An installer sorting eight coloured wires needs the wiring code in view on the jack's wire cover, from above and from one side, for as long as the jack is in use in a dry room at -10 to 60 °C. The cover's top is flat and 14.6 mm wide, and meets a side wall, 0.5° off upright, over a 0.3 mm radius; measured back from the jack's face, the free area on top runs from windows ending at 20.65 mm to a hump starting at 28.26 mm, and the side wall is free for 7.7 mm below the top. Yearly need: 2,000,000.

Printing on the moulded cover would have to reach two faces, so a flat printed film that folds over the edge is simpler. It is self-adhesive polyester, 0.1 mm thick, cut on a steel-rule die.

The piece is 6.8 mm wide and about 21.5 mm long when flat. It starts 20.9 mm behind the jack's face and ends at 27.7 mm, which leaves 0.25 mm to the windows and 0.56 mm to the hump. Some 13.9 mm of its length lies on top and 7 mm on the side, where it stops 0.4 mm above the wall's lower edge.

Round the 0.3 mm edge, the film's outer skin stretches by 0.05 / 0.35 = 14%. That is past yield, so the fold keeps most of its shape and pulls less on the glue. The corners have a 0.7 mm radius, because sharp ones lift first.

CAD program (CadQuery, mm):

```python
"""Label."""

from math import cos, radians, sin, tan
import cadquery as cq

DRAFT = 0.5
EDGE_R = 0.3
BODY_W = 14.6
CAP_TOP = 12.8
LABEL_T, LABEL_Y, LABEL_END, LABEL_X, LABEL_Z, LABEL_R = 0.1, 20.9, 27.7, -6.9, 5.5, 0.7
LABEL_ANGLE = 90 - DRAFT
LABEL_CORNER = BODY_W / 2 - EDGE_R * tan(radians(LABEL_ANGLE / 2))


def around(radius, angle):
    """The point at this radius and angle about the centre of the bend."""
    return (
        LABEL_CORNER + radius * cos(radians(angle)),
        CAP_TOP - EDGE_R + radius * sin(radians(angle)),
    )


label = (
    cq.Workplane("XZ", origin=(0, LABEL_END, 0))
    .moveTo(LABEL_X, CAP_TOP)
    .lineTo(LABEL_CORNER, CAP_TOP)
    .threePointArc(around(EDGE_R, 45), around(EDGE_R, DRAFT))
    .polarLine(CAP_TOP - EDGE_R - LABEL_Z, -LABEL_ANGLE)
    .polarLine(LABEL_T, DRAFT)
    .lineTo(*around(EDGE_R + LABEL_T, DRAFT))
    .threePointArc(around(EDGE_R + LABEL_T, 45), around(EDGE_R + LABEL_T, 90))
    .lineTo(LABEL_X, CAP_TOP + LABEL_T)
    .close()
    .extrude(LABEL_END - LABEL_Y)
    .edges()
    .filter(lambda edge: edge.Length() < 2 * LABEL_T)
    .fillet(LABEL_R)
)

result = label
```
